Last station of a slide stainer: warm air dries a rack of wet slides in this open-topped vessel. Dimensions in mm, heights z from the floor it stands on.
- The air comes from a duct whose flat front lies 73.5 behind the vessel's centre. Its mouth is 38 wide and 24 high, centred at z 22.5.
- Flow is 9 m³/h at about 60 °C. It must enter under the slides and rise between them.
- The rack is 60 x 118, with slides from z 45.5 to 121.5 and end plates that reach down to z 31.5. Its fork comes down to z 166.
- A deck opening of 72 x 144 with R19 corners, z 140 to 144.5, locates the vessel.
- At least 50 mL of drips must collect without reaching the duct.
- It comes out by hand, without tools, for emptying and for autoclaving at 121 °C. Drips may hold ethanol and xylene.
- 200 a year; 2,600 other vessels for the same size of opening are made too.

The vessel guides air and catches drips, so its only opening besides the top is one window low in the rear wall. The window is 42 x 28 mm, 2 mm larger all round than the duct's mouth, because the vessel can shift 1 mm in the deck. Its top edge is at 36.5 mm, 9 mm below the slides, so the air comes in under them. The rack's rear end plate hangs in front of the top 3 mm of the mouth's 24 mm, so about an eighth of the air strikes it and can rise behind the rack instead. Air from under the rack can escape too: the gap of 11 mm at its ends and 4 mm at its sides is about 2,270 mm², against some 4,400 mm² between the 56 slides of a full rack, and it is wider, so over a third of the air passes the slides by. As drawn, the vessel misses the need that the air rise between them. It must get a loose frame of the same sheet, on legs along its long sides, that closes the gap at z 40, just above the window. An opening of 65 x 123 mm leaves the rack 2.5 mm all round and cuts the gap to about 900 mm²; the frame lifts out for emptying and autoclaving.

The sill is 8.5 mm up, just above the R8 floor radius. Below it the floor holds about 9,350 mm² x 7.7 mm, or 70 mL of drips.

Stainless 316 stands solvent and autoclave. Drawing the 0.8 mm sheet in one piece gives a tight floor without seams, and 2,800 vessels a year carry the tools. The window is cut afterwards.

At 70 x 142 mm the body has 1 mm all round in the deck. It is 150 mm high, which leaves the fork 16 mm, and its rim overhangs 11 mm at each end as a grip.

The model, in FreeCAD:

```python
"""Dryer tank."""

import FreeCAD as App
import Part
from FreeCAD import Vector

SHEET = 1.5
FLOOR = 22
FLOOR_TOP = FLOOR + SHEET
TANK_W, TANK_L, TANK_H, TANK_T, TANK_R, FLOOR_R = 70, 142, 150, 0.8, 18, 8
RIM_W, RIM_L, RIM_R = 75.4, 164, 2.4  # the rim is a grip at each end
WINDOW_R = 3
MOUTH_W, MOUTH_H, MOUTH_Z = 42, 28, 46
Y, Z = Vector(0, 1, 0), Vector(0, 0, 1)


def block(x0, x1, y0, y1, z0, z1):
    return Part.makeBox(x1 - x0, y1 - y0, z1 - z0, Vector(x0, y0, z0))


def rounded(box, axis, radius):
    """The box with its four edges along axis rounded."""
    edges = [e for e in box.Edges if abs(e.Curve.Direction.dot(axis)) > 0.99]
    return box.makeFillet(radius, edges)


def tank_form(depth, wall, size):
    """All that lies above the outer (wall 0) or inner skin of a drawn pot whose flange is size square."""
    under = depth - TANK_T + wall
    w, l = TANK_W / 2 - wall, TANK_L / 2 - wall
    pot = rounded(block(-w, w, -l, l, wall, under), Z, TANK_R - wall)
    floor_edges = [e for e in pot.Edges if abs(e.CenterOfMass.z - wall) < 1e-4]
    pot = pot.makeFillet(FLOOR_R - wall, floor_edges)
    flange = block(-size / 2, size / 2, -size / 2, size / 2, under, under + 20)
    form = pot.fuse(flange).removeSplitter()
    # the pot's outline on the underside of the flange, without the flange's own long edges
    rim_edges = [e for e in form.Edges
                 if abs(e.CenterOfMass.z - under) < 1e-4 and e.Length < size / 2]
    return form.makeFillet(RIM_R + wall, rim_edges)


def make_tank(depth=TANK_H):
    rim = rounded(block(-RIM_W / 2, RIM_W / 2, -RIM_L / 2, RIM_L / 2, 0, depth + 1), Z, 8)
    outer = rim.common(tank_form(depth, 0, 2 * RIM_L))
    return outer.cut(tank_form(depth, TANK_T, 2 * RIM_L))


mouth_z = MOUTH_Z - FLOOR_TOP
mouth = rounded(
    block(-MOUTH_W / 2, MOUTH_W / 2, 0, TANK_L, mouth_z - MOUTH_H / 2, mouth_z + MOUTH_H / 2),
    Y, WINDOW_R)

result = make_tank().cut(mouth)
Part.show(result)
```
